I need the moving plate of an electromagnetic brake. Springs push it against a friction disc, and a coil pulls it back by 0.2 mm, or 0.4 when worn.

Seen from the shaft's axis: the magnet behind it has an inner pole from 10 to 25 mm diameter and an outer pole from 39 to 56. Three springs, 4.6 across, press on a 47 circle at 0, 120 and 240 degrees, 35 N together. Fixed 6 mm spacers stand on a 49 circle at 90, 210 and 330 degrees and must keep the plate from turning against 0.3 N m. At 30, 150 and 270 degrees on that circle, screws with 5.6 mm heads have to pass through. The disc in front rubs from 16 to 20.5 mm radius. The spacers are 6.0 long and the disc takes 3.0 of that. The shaft is 6 mm. 10,000 a year.

The plate closes the magnet's circuit, so it has to be soft, low-carbon steel: DC01, stamped, ground on both sides and nickel-plated. The spacers leave 6.0 − 3.0 − 0.2 = 2.8 mm for it, and that is held to ±0.01 with the nickel on, since any error goes straight into the gap. Under 0.005 mm of nickel a side, the steel is ground to 2.8 − 2 × 0.005 = 2.79 mm.

It is 56 mm across, to reach the outer pole's edge, with a 10 mm bore like the inner one. Six equal notches, 6.2 wide, are open to the rim. Three ride on the spacers with 0.1 mm a side, and three let the screw heads through. As all six are alike, the plate fits in any of six positions. The torque puts 0.3 / 0.0245 = 12 N on the spacers.

The notches end at 24.5 − 3.1 = 21.4 mm radius, so the lining always has a full face. Between them solid metal is left under every spring.

The part in build123d (millimetres):

```python
"""Brake armature. Six like notches: three ride on the spacers, three pass the brake's screws."""

import math
from build123d import *

BRAKE_D, BRAKE_CIRCLE, BRAKE_BORE = 56, 49, 10
ARMATURE_T = 2.8
SPACER_D = 6
BRAKE_NOTCH = SPACER_D + 0.2  # a spacer or a screw's head passes
SCREW_ANGLES = (30, 150, 270)
SPACER_ANGLES = (90, 210, 330)


def level(z):
    return Plane.XY.offset(z)


def circles(places, d, z=0):
    with BuildSketch(level(z)) as sketch:
        with Locations(*places):
            Circle(d / 2)
    return sketch.sketch


def rim_notches(angles):
    """Notches in the brake's rim, round the screws' circle."""
    with BuildSketch() as sketch:
        with PolarLocations(BRAKE_CIRCLE / 2 + 4, len(angles), angles[0]):
            SlotCenterToCenter(8, BRAKE_NOTCH)
    return sketch.sketch


def notched_disc(angles):
    with BuildSketch() as sketch:
        Circle(BRAKE_D / 2)
        add(rim_notches(angles), mode=Mode.SUBTRACT)
        fillet([v for v in sketch.vertices() if math.hypot(v.X, v.Y) > BRAKE_D / 2 - 0.1 and abs(v.Y) > 1], 1)
    return sketch.sketch


with BuildPart() as armature:
    extrude(notched_disc(sorted(SCREW_ANGLES + SPACER_ANGLES)), amount=ARMATURE_T)
    extrude(circles([(0, 0)], BRAKE_BORE), amount=ARMATURE_T, mode=Mode.SUBTRACT)

result = armature.part
```
